The part carries the drive of an orbital microplate shaker: three vertical eccentric shafts that run together at up to 1,500 rpm, and their motor.

Requirements, from the orbit's centre on the chassis floor (x right, y back, z up):
- Shaft axes at (0, -48), (-71, 24) and (71, 24). Each shaft runs in two 608 bearings (22 x 8 x 7 mm) with a 10 mm sleeve between their outer rings; the top of the upper one is at z = 33.
- A clip and spring washer under each lower bearing need an 18 mm hole.
- A motor, 42 mm square and 32 mm long, hangs at (0, 0) from a plate that rests at z = 36 and is screwed down at (+-36, 0).
- M5 screws come up through the floor at (+-80, -55) and (+-48, 36).
- The shafts pass on a rocking couple of about 2 N m, which turns 25 times a second. Weight low in the machine is welcome, up to 2.5 kg.
- Free floor: x = +-103, y = -90 to 47.
- 2,000 a year.

Three parallel bores must keep their pattern, and mass is welcome. Cast iron gives both, at about 1.9 kg. Cut from a 36 mm block, two thirds of the metal would be chips, so I have it sand cast and machine only the foot, the tops of bosses and posts, the seats and the threads.

A 192 x 117 x 12 mm plate with 2 degrees of draft carries three bosses, 32 mm across at the top, with 3 mm fillets at their feet. That leaves 5 mm of wall round each 22 mm seat. All seats are bored from above in one set-up, so their distances don't depend on re-clamping. Each is 27 mm deep: two bearings, the 10 mm between them, and 3 mm above for a circlip in a 23 mm groove. An 18 mm hole runs on through the foot and leaves a 2 mm shoulder.

A 50 mm square window lets the motor hang down with about 3 to 5 mm round it. Two 14 mm posts with blind M4 threads carry its plate, and four M5 threads take the floor's screws.

The part in OpenSCAD (millimetres):

```openscad
// Drive base.

$fn = 96;

DRAFT = 2;
NEST_X = 71;
SHAFTS = [[0, -48], [-NEST_X, 24], [NEST_X, 24]];  // the first is driven; their centre is the platform's
SEAT = 22;
RACE = 7;
// DIN 472 groove; bore above the bearing; hole behind it
GROOVE_D = 23;
GROOVE_W = 1.1;
LAND = 3;
LEAD_IN = 0.5;
CLEAR_D = 18;
BASE = [192, 117, 12];
BASE_Y = -12.5;
BASE_H = 36;
BOSS_D = 32;
BASE_WINDOW = 50;
BASE_SCREWS = [[-80, -55], [80, -55], [-48, 36], [48, 36]];
SLEEVE_L = 10;
SEAT_DEPTH = LAND + 2 * RACE + SLEEVE_L;
MOTOR_POSTS = [[-36, 0], [36, 0]];
POST_D = 14;
POST_THREAD = 10;
FILLET = 3;
eps = 0.01;

// A rounded block, w x d at z = 0, that narrows upward by its draft.
module block(w, d, r, h) {
    hull()
        for (x = [-1, 1], y = [-1, 1])
            translate([x * (w / 2 - r), y * (d / 2 - r), 0])
                cylinder(h = h, r1 = r, r2 = r - h * tan(DRAFT));
}

// A round boss, d across at its top, that widens toward the deck by its draft and meets it in a fillet.
module boss(d) {
    deck = BASE[2];
    steps = 24;
    fillet_z = deck + FILLET;
    fillet_x = d / 2 + (BASE_H - fillet_z) * tan(DRAFT) + FILLET / cos(DRAFT);
    rotate_extrude()
        polygon(concat(
            [[0, deck - 1], [fillet_x, deck - 1]],
            [for (i = [0:steps])
                let (a = 270 - i * (90 - DRAFT) / steps)
                [fillet_x + FILLET * cos(a), fillet_z + FILLET * sin(a)]],
            [[d / 2, BASE_H], [0, BASE_H]]
        ));
}

// A bore down from z = 0, with its lead-in, its circlip groove and the hole behind the shoulder.
module bearing_seat(depth) {
    rotate_extrude()
        polygon([
            [0, eps],
            [SEAT / 2 + LEAD_IN + eps, eps],
            [SEAT / 2, -LEAD_IN],
            [SEAT / 2, -LAND + GROOVE_W],
            [GROOVE_D / 2, -LAND + GROOVE_W],
            [GROOVE_D / 2, -LAND],
            [SEAT / 2, -LAND],
            [SEAT / 2, -depth],
            [CLEAR_D / 2, -depth],
            [CLEAR_D / 2, -BASE_H - eps],
            [0, -BASE_H - eps]
        ]);
}

// The window through the deck, narrowing toward the foot.
module window() {
    grow = eps * tan(DRAFT);
    translate([0, 1, BASE[2] + eps])
        mirror([0, 0, 1])
            block(BASE_WINDOW + 2 * grow, BASE_WINDOW + 2 * grow, 5 + grow, BASE[2] + 2 * eps);
}

// The drive base at its finished heights, still without seats and threads; the raw casting needs stock under the foot and on the tops of bosses and posts.
module base_casting() {
    difference() {
        union() {
            translate([0, BASE_Y, 0])
                block(BASE[0], BASE[1], 16, BASE[2]);
            for (p = SHAFTS)
                translate(p) boss(BOSS_D);
            for (p = MOTOR_POSTS)
                translate(p) boss(POST_D);
        }
        window();
    }
}

difference() {
    base_casting();
    for (p = SHAFTS)
        translate([p[0], p[1], BASE_H])
            bearing_seat(SEAT_DEPTH);
    for (p = MOTOR_POSTS)
        translate([p[0], p[1], BASE_H]) {
            translate([0, 0, -POST_THREAD])
                cylinder(h = POST_THREAD + eps, r = 2);  // M4
            translate([0, 0, -POST_THREAD - 3])
                cylinder(h = POST_THREAD + 3 + eps, r = 1.65);
        }
    for (p = BASE_SCREWS)
        translate([p[0], p[1], -eps])
            cylinder(h = BASE[2] + 2 * eps, r = 2.5);  // M5
}
```
